Filtrate leaves a steel funnel and has to fall into the glass flask below without being sucked into the pump line. This part takes it there.

Measure from the top face of the flask's neck. The funnel's outlet is a 44 mm hole whose flat underside lies 38 mm above. The neck has a 52 mm bore and opens into the round flask about 87 mm below. A full flask stands at 160 mm below; the outlet should stay above the liquid. The side openings are in the flask's wall, more than 125 mm off the axis.

A rubber sleeve must fit between your part and the neck. A flange will be cut to suit your outside and fixed to it just above the neck. Full vacuum inside, 0.098 MPa; water and ethanol up to 80 °C. Quantity: 500 a year.

A straight tube does the whole job, so I use stock 304 tube, 48 x 2, sawn square and polished. Its 44 mm bore matches the funnel's hole, so there is no ledge to hold solids.

The 48 mm outside leaves 2 mm a side in the neck, enough for the rubber sleeve.

The length is 146 mm: 38 mm down to the neck's face and 108 mm beyond it. That puts the end about 20 mm below the point where the neck opens out, so liquid falls free in the middle, some 100 mm from the side openings. It is still 52 mm above the liquid of a full flask.

Vacuum hardly loads it: 0.098 × 24 / 2 = 1.2 MPa. The 2 mm wall is there for welding to the funnel and the flange.

CAD program (CadQuery, mm):

```python
"""Stem. z = 0 is its lower end, 108 mm below the top face of the flask's neck; z points up."""

import cadquery as cq

CROSS_RISE = 24
Z_TOP = 1253
WALL_H = 220
RIM_R = 4.5
SETTLE = 3  # gap between the funnel's rim and the hoop that holds the funnel
SHEET = 2
HOOP_W = 34
Z_HOOP = Z_TOP + CROSS_RISE
Z_PLATE = Z_HOOP + HOOP_W / 2 + SETTLE + 2 * RIM_R - WALL_H
CONE_H = 58
STEM_D = 48
STEM_WALL = 2
Z_STEM = 880
STEM_L = Z_PLATE - CONE_H - SHEET - Z_STEM
d = STEM_D
wall = STEM_WALL
length = STEM_L

result = (
    cq.Workplane("XY")
    .circle(d / 2)
    .circle(d / 2 - wall)
    .extrude(length)
)
```
